A mandolin's playing surface is glued on the neck's flat face. Datum: the string nut's front face, on that flat; distances run toward the bridge.

- The neck is 27.8 mm wide at the nut, and each edge spreads 0.027 mm per mm. Support ends at 229 mm; beyond that the board hangs free.
- Scale 352.4 mm, with notes up to the 23rd fret; the highest two are needed only on the treble side.
- Fret wire: crown 0.9 mm high, tang 1.5 mm deep for a 0.6 mm slot.
- The middle strings' undersides are 6.1 mm above the flat at the nut and about 8 mm at the saddle, 354 mm away. They should clear the 12th fret by about 1.2 mm. The saddle's crest has a radius of 305 mm.
- Markers: six pearl dots of 6.3 × 1.5 mm, and six 2 × 2 mm dots in the bass edge.
- Fingers and steel strings rub on it daily. 2,000 a year.

String height fixes the thickness. At the 12th fret the middle strings run about 7.1 mm above the flat; less 1.2 mm of clearance and the 0.9 mm crown, that leaves 5 mm. The face has the saddle's radius of 305 mm.

Rosewood resists wear and is oiled on the face only. The board is routed, radiused, slotted and drilled.

Slots lie at 352.4 × (1 − 2^(−n/12)), which puts the 12th at 176.2 mm. Their floors are 2.6 mm above the underside. Even at the low edges the slots are 1.7 mm deep, enough for the 1.5 mm tang.

The bass edge stops at 251.7 mm, before the 22nd fret at 253.5 mm. The treble edge runs to 260.5 mm, just past the 23rd at 259.1 mm. A curved end joins them. Holes for the dots are 0.1 mm over size, 1.5 mm deep on the face and 2 mm deep in the edge.

The part in FreeCAD (millimetres):

```python
"""Fingerboard."""

import math
import FreeCAD as App
import Part
from FreeCAD import Vector

SCALE = 352.4
FRETS = 23
NUT_W = 27.8
BOARD_TAPER = 0.027
BOARD_T, BOARD_R = 5, 305
BOARD_END = [(-15, -251.5), (-8.5, -253.2), (-1.5, -259), (4, -264.3), (12, -267), (18, -265.3)]
BASS_END, TREBLE_END = 251.7, 260.5
SLOT_W = 0.6
SLOT_Z = 2.6
DOT_HOLE = 6.4
DOT_T = 1.5
DOTS = [(5, 0), (7, 0), (10, 0), (12, -11), (12, 11), (15, 0)]
SIDE_DOT_HOLE = 2.1
SIDE_DOT_L = 2
SIDE_DOT_Z = 2.2
SIDE_DOT_PAIR = 4


def fret(n):
    """Distance from the nut."""
    return SCALE * (1 - 2 ** (-n / 12))


def board_half(s):
    return NUT_W / 2 + BOARD_TAPER * s


def board_z(x):
    return BOARD_T - BOARD_R + math.sqrt(BOARD_R**2 - x**2)


DOT_AT = [Vector(x, -(fret(n) + fret(n - 1)) / 2, board_z(x)) for n, x in DOTS]
SIDE_DOTS = [(fret(n) + fret(n - 1)) / 2 + (math.copysign(SIDE_DOT_PAIR / 2, x) if x else 0) for n, x in DOTS]
SIDE_DOT_AT = [Vector(-board_half(s), -s, SIDE_DOT_Z) for s in SIDE_DOTS]


def board_plan():
    bass = Vector(-board_half(BASS_END), -BASS_END, 0)
    treble = Vector(board_half(TREBLE_END), -TREBLE_END, 0)
    end = Part.BSplineCurve()
    end.interpolate([bass, *[Vector(x, y, 0) for x, y in BOARD_END], treble])
    sides = Part.makePolygon([treble, Vector(NUT_W / 2, 0, 0), Vector(-NUT_W / 2, 0, 0), bass])
    return Part.Face(Part.Wire([end.toShape(), *sides.Edges]))


crown = Part.makeCylinder(BOARD_R, 2 * SCALE, Vector(0, -SCALE, BOARD_T - BOARD_R), Vector(0, 1, 0))
slots = [
    Part.makeBox(2 * NUT_W, SLOT_W, BOARD_T, Vector(-NUT_W, -fret(n + 1) - SLOT_W / 2, SLOT_Z))
    for n in range(FRETS)
]
# centred on the surface, so that half of each cylinder is the hole's depth
dots = [Part.makeCylinder(DOT_HOLE / 2, 2 * DOT_T, p - Vector(0, 0, DOT_T)) for p in DOT_AT]
side_dots = [
    Part.makeCylinder(SIDE_DOT_HOLE / 2, 2 * SIDE_DOT_L, p - Vector(SIDE_DOT_L, 0, 0), Vector(1, 0, 0))
    for p in SIDE_DOT_AT
]

board = board_plan().extrude(Vector(0, 0, BOARD_T + 1)).common(crown).cut(slots + dots + side_dots)

result = board
Part.show(result)
```
